This screw is the pivot of a sliding bevel and pulls its two wooden cheeks onto the blade. All heights are from the face under its head.

- **0 to 1.5 mm:** steel plate with a 6.5 mm square hole, corner radii 0.8 mm. The screw must not turn in it.
- **1.5 to 4.8 mm:** wood with a 9 mm bore.
- **4.8 to 6.2 mm:** the slit. The blade has a 6.4 mm slot and slides along the screw; it must never rub on thread.
- **9 mm upwards:** the nut's M6 × 1 thread, 7 mm deep and closed at the top.

Slackened, the screw may drop back 0.5 mm. Locking draws the nut 0.4 mm closer. At least 4 mm of thread should engage, and the tip must not bottom.

The handle's back lies 2.5 mm behind the datum, and nothing may stand beyond it when locked. Worst load: 1300 N pull with 0.7 N m of twist. Damp workshops; 20,000 a year.

The shape is a carriage bolt with a low head, so at 20,000 a year I have it cold-headed in C10C steel, with a rolled thread and nickel plating against damp. Pull is no problem: 1300 N on the thread's 20 mm² is 65 MPa.

The head is 13 mm across and 2.5 mm high, level with the handle's back. A neck 6.2 mm square and 2 mm long fills the plate's hole. Its corners are rounded to 8 mm diameter. A 1.8 mm cone leads down to the 6 mm shank and ends 1 mm before the slit.

The shank stays plain up to 7 mm. That is 0.8 mm past the slit, and still 0.3 mm past it when the screw drops back, so the blade runs on a smooth surface.

At 13.5 mm long, the screw enters the nut by 4.5 mm when seated and 4.9 mm when locked, 2.1 mm short of the tapped depth.

CAD program (CadQuery, mm):

```python
"""Pivot screw."""

import cadquery as cq

STOCK_T = 16
NOSE_T = 11  # over the pivot plates
RAMP_H = (STOCK_T - NOSE_T) / 2
KEY_AF = 6.5  # square hole in the rear plate
PLATE_PLAY = 0.3  # of the screw's neck in the square hole, both sides together
THREAD_D = 6
SCREW_L, TIP_CHAMFER = 13.5, 0.5
HEAD_D, HEAD_H, HEAD_R = 13, RAMP_H, 1  # level with the rear face
NECK_AF, NECK_D, NECK_H = KEY_AF - PLATE_PLAY, 8, 2  # square with round corners, keys into the rear plate
NECK_LEAD = 1.8  # cone from neck to shank

# head, neck with its lead-in, shank and thread
screw = (
    cq.Workplane("XZ")
    .moveTo(0, -HEAD_H)
    .lineTo(HEAD_D / 2 - HEAD_R, -HEAD_H)
    .tangentArcPoint((HEAD_D / 2, -HEAD_H + HEAD_R), relative=False)
    .lineTo(HEAD_D / 2, 0)
    .lineTo(NECK_D / 2, 0)
    .lineTo(NECK_D / 2, NECK_H)
    .lineTo(THREAD_D / 2, NECK_H + NECK_LEAD)
    .lineTo(THREAD_D / 2, SCREW_L - TIP_CHAMFER)
    .lineTo(THREAD_D / 2 - TIP_CHAMFER, SCREW_L)
    .lineTo(0, SCREW_L)
    .close()
    .revolve(360, (0, 0, 0), (0, 1, 0))
)

# flats of the neck
flats = (
    cq.Workplane("XY")
    .circle(HEAD_D / 2)
    .rect(NECK_AF, NECK_AF)
    .extrude(NECK_H + NECK_LEAD)
)

result = screw.cut(flats)
```
